An overtravel switch on a linear axis needs something to see. Please design that target, 240 a year.

- The switch is an inductive sensor with a 12 mm round face and a 4 mm range on steel. It moves past in a straight line, 27 mm above the surface that the target stands on.
- Once the sensor's centre passes the target's edge, the axis may run on for 55 mm. The signal must hold all that way.
- The surface is a steel tube wall, 5 or 6 mm thick, tapped M5 at two points 22 mm apart along the travel. The screws are 25 mm long.
- A cable tray stands 14 mm to one side of the screw line.
- Nothing touches the target in use. There is vibration and coolant mist.

The run-on sets the length. The sensor's centre goes 55 mm past the edge and its face reaches 6 mm further, so 61 mm is the least. I make the flag 70 mm long, with 9 mm to spare.

It is 25 mm high, which leaves a 2 mm gap to the sensor, half its range. It is 14 mm wide, just over the sensor's face, and stays 7 mm clear of the tray.

That is a plain block, so it is sawn from bright S235 flat bar and zinc-plated. Two holes 22 mm apart are counterbored 5.5 mm deep for M5 heads, so nothing stands up toward the sensor. The steel heads fill most of each counterbore and lie about 2.5 mm from the sensor, so the signal holds over them. A 25 mm screw then stands out 5.5 mm below the flag, enough to fill a 5 mm wall with thread.

The model, in FreeCAD:

```python
"""Switch flag."""

import FreeCAD as App
import Part
from FreeCAD import Vector

FLAG_L = 70
FLAG_W = 14
FLAG_H = 25
FLAG_BOLTS = 22
CLEARANCE = {4: 4.5, 5: 5.5, 6: 6.6, 8: 9, 10: 11, 12: 13.5, 16: 17.5}
COUNTERBORE = {5: (9.5, 5.5), 6: (11, 7), 8: (14, 9), 10: (18, 11)}


def bore(shape, places, d, depth):
    for place in places:
        shape = shape.cut(Part.makeCylinder(d / 2, depth, place - Vector(0, 0, depth)))
    return shape


def counterbore(shape, places, size, thickness):
    shape = bore(shape, places, CLEARANCE[size], thickness)
    return bore(shape, places, *COUNTERBORE[size])


def flag_screws(height=FLAG_H):
    return [Vector(-FLAG_BOLTS / 2, 0, height), Vector(FLAG_BOLTS / 2, 0, height)]


height = FLAG_H

flag = Part.makeBox(FLAG_L, FLAG_W, height, Vector(-FLAG_L / 2, -FLAG_W / 2, 0))
flag = counterbore(flag, flag_screws(height), 5, height)

result = flag
Part.show(result)
```
